Two parallel rods under a drone's hub carry its battery, camera and instruments. Design the rod; 120 are needed a year.

Measure x forward from the hub's centre. Two hangers, 8 mm wide, hold each rod at x = -128 and 128 mm in slit clamps with a 10.03 mm bore. Further slit clamps with the same bore grip it at -87 and 23 mm for the battery and at 58 and 110 mm for the camera. Customers put their own clamps for 10 mm rods anywhere between, and some slide theirs on from the rear end, so the surface must stay clear.

One rod's share is 2.4 kg of battery and tray, 0.35 kg of camera gear and 1.25 kg of instruments. A normal landing multiplies this by 5, and a hard one by more. The rod should come out of that straight.

Every neighbour grips a plain 10 mm cylinder, so the rod is a plain tube: sawn, anodised, and without a single hole to weaken it or to fix where a clamp goes.

For strength I put the whole 4 kg at the middle of the 256 mm between hangers, which is worse than the real spread. At 5 g that is 196 N × 256 / 4 = 12.5 N m. A 1.5 mm wall has a section modulus of 75 mm³, so the stress is 167 MPa. In 7075-T6, which yields at about 500 MPa, the rod stays straight to nearly 15 g, and that is the reserve for hard landings. The thick wall also stands up to the slit clamps.

The length is 355 mm, from x = -215 to 140. The front end just passes its hanger, and the rear end stands out 83 mm behind the other, where customers' clamps go on.

CAD program (build123d, mm):

```python
"""Rod. Its rear end is at X = 0 here, which is x = -215 from the hub's centre; +X is forward."""

from build123d import *

ROD_D = 10
ROD_L = 355
ROD_WALL = 1.5
DOWN = (Align.CENTER, Align.CENTER, Align.MAX)


def facing(x, y, z, way):
    """A place whose Z axis points the given way."""
    return Location(Plane((x, y, z), z_dir=way))


def bore(d, depth):
    Cylinder(d / 2, depth, align=DOWN, mode=Mode.SUBTRACT)


d = ROD_D
length = ROD_L
holes = ()
wall = ROD_WALL

with BuildPart() as piece:
    with BuildSketch(Plane.YZ):
        Circle(d / 2)
        Circle(d / 2 - wall, mode=Mode.SUBTRACT)
    extrude(amount=length)
    for x, way, size, through in holes:
        with Locations(facing(x, way[1] * d / 2, way[2] * d / 2, way)):
            bore(size, d if through else d / 2)

result = piece.part
```
